Under a vehicle's pan-tilt camera there is a gap, through which its cable drops into a crossbar. This piece fills the gap, encloses the cable and backs the middle of the camera's base.

Heights are from the mounting plate's top, on the camera's axis.

- Camera base: flat, 162 mm across, at 32 mm.
- Mounting plate: 6 mm thick, with a 40 mm centring hole.
- Four spacers, 13 mm across, stand at x ±62, y ±32 and take the screws' clamping.
- A rubber cable sleeve, 24.6 mm across, comes up through the plate to 14 mm and must be gripped.
- Weather: rain, dust, sun.
- Quantity: 25 a year.

Everything here is round and on one axis, so the piece is turned from 6061 bar and powder-coated.

The body is 32 mm high, level with the spacers, and 116 mm across. Powder on the two faces that meet plate and camera, some 0.08 mm on each, would lift the camera's base about 0.16 mm off the spacers. So both faces are masked and stay bare, and the height is turned to 32 mm +0/−0.1. The spacers' inner sides are 63.3 mm from the axis, so 5.3 mm stay free. Below, a spigot 39.6 mm across and 5 mm long drops into the plate's hole, and centres the body without touching what lies beneath.

The bore is 24 mm, which squeezes the 24.6 mm sleeve, and its upper mouth is chamfered by 1 mm for the cable's sake.

The ring is left solid. It weighs π/4·(116² − 24²)·32 mm³ of aluminium, 0.87 kg. Pockets would save some of that, but need a second set-up for 25 pieces.

The model, in build123d:

```python
"""Head riser."""

import math
from build123d import *

PITCH = {3: 0.5, 4: 0.7, 5: 0.8, 6: 1, 8: 1.25, 10: 1.5, 12: 1.75, 14: 1.5, 16: 2, 20: 2.5}  # M14 is a fine thread
CORE = {3: 2.5, 4: 3.3, 5: 4.2, 6: 5, 8: 6.8, 10: 8.5, 12: 10.2, 14: 12.5, 16: 14, 20: 17.5}
HEAD_WAY = 24
HEAD_PILOT = 40
RISER_H = 32


def drill(bores):
    cutters = []
    for b in bores:
        mouth = Plane(b.at, z_dir=b.along)
        if b.kind == "blind":
            cutters += [Solid.make_cylinder(b.d / 2, b.depth, mouth), Solid.make_cylinder(CORE[b.d] / 2, b.depth + 3 * PITCH[b.d], mouth)]
        else:
            cutters.append(Solid.make_cylinder(b.d / 2, b.depth + 1, mouth.offset(-1)))
        if b.kind == "stopped":
            cutters.append(Solid.make_cone(b.d / 2, 0, 0.3 * b.d, mouth.offset(b.depth)))
    add(cutters, mode=Mode.SUBTRACT)


def chamfered(contour):
    """(diameter, z) corners; a third number breaks that corner by so much."""
    out = []
    for k, (d, z, *c) in enumerate(contour):
        if not c:
            out.append((d, z))
            continue
        for other in (contour[k - 1], contour[(k + 1) % len(contour)]):
            run = math.hypot((other[0] - d) / 2, other[1] - z)
            out.append((d + (other[0] - d) * c[0] / run, z + (other[1] - z) * c[0] / run))
    return out


def half_section(contour):
    with BuildSketch(Plane.XZ) as section:
        Polygon(*[(d / 2, z) for d, z in chamfered(contour)], align=None)
    return section.sketch


RISER = [(HEAD_WAY, -5, 0.5), (HEAD_PILOT - 0.4, -5, 1), (HEAD_PILOT - 0.4, 0), (116, 0, 1), (116, RISER_H, 1), (HEAD_WAY, RISER_H, 1)]
contour = RISER
bores = ()

with BuildPart() as piece:
    revolve(half_section(contour), Axis.Z)
    if bores:
        drill(bores)

result = piece.part
```
